Lower end fitting for the receiver mast of a survey boat. The mast is a carbon tube, 32 mm outside and 29 mm inside, 250 mm long. It must screw by hand onto a fixed 5/8-11 UNC stud of stainless steel that stands 22 mm above a hexagon, 22 across flats; the first 4 mm of the stud is a plain neck. Surveyors take the mast off after every job, so the thread sees regular use in wet and gritty conditions. At the top of the tube, 30 N may act sideways. The fitting stays on the tube for good. Quantity: 100 a year.

Everything here is round, so it is turned from aluminium bar. Left bare, it would not last: wet aluminium corrodes where it touches carbon, here on top of the rim, and grit would wear its soft thread on the stainless stud. So, once turned and tapped, it is given hard anodising 0.025 mm thick all over, thread included, left unsealed for the glue; and the epoxy holds 0.1 mm glass beads and covers the end of the tube too, so that carbon and metal never touch.

A spigot 28.7 mm in diameter goes 22 mm into the tube and leaves 0.15 mm all round for epoxy, or 0.14 mm once it is anodised, which still lets the beads in. The side load makes about 30 x 0.25 = 7.5 N m. Spread along the spigot, that presses on the glue with a peak of 6 x 7,500 / (28.7 x 22²) = 3.2 MPa, which epoxy bears easily.

A rim 3 mm thick and 32 mm across covers the end of the carbon and carries the mast's weight onto the hexagon. A 2 mm chamfer under the rim takes off the sharp edge.

The 5/8-11 thread is tapped right through, 25 mm in all. The stud therefore cannot bottom before the rim seats, and grit finds room beyond its end. About 6.4 mm of metal stays round the thread. Half of the anodising grows outward and narrows the thread's pitch diameter by 4 x 0.0125 = 0.05 mm, so the thread is tapped 0.05 mm oversize; tapped to size, it might bind on the stud. The model has the sizes before anodising.

The model, in CadQuery:

```python
"""Mast socket, before its hard anodising: 0.025 thick all over, unsealed."""

import cadquery as cq

MAST_D = 32
MAST_BORE = 29
POLE_THREAD = 15.875  # 5/8-11 UNC, its pitch diameter tapped 0.05 oversize, as the anodising narrows it by so much
MAST_SPIGOT_L = 22
SOCKET_RIM = 3
GLUE_PLAY = 0.3  # the epoxy holds 0.1 glass beads, which keep the carbon off the metal
SOCKET_CHAMFER = 2

r, top = (MAST_BORE - GLUE_PLAY) / 2, SOCKET_RIM + MAST_SPIGOT_L

result = (
    cq.Workplane("XZ")
    .polyline([
        (POLE_THREAD / 2, 0),
        (MAST_D / 2 - SOCKET_CHAMFER, 0),
        (MAST_D / 2, SOCKET_CHAMFER),
        (MAST_D / 2, SOCKET_RIM),
        (r, SOCKET_RIM),
        (r, top - 1),
        (r - 1, top),
        (POLE_THREAD / 2, top),
    ])
    .close()
    .revolve(360, (0, 0, 0), (0, 1, 0))
)
```
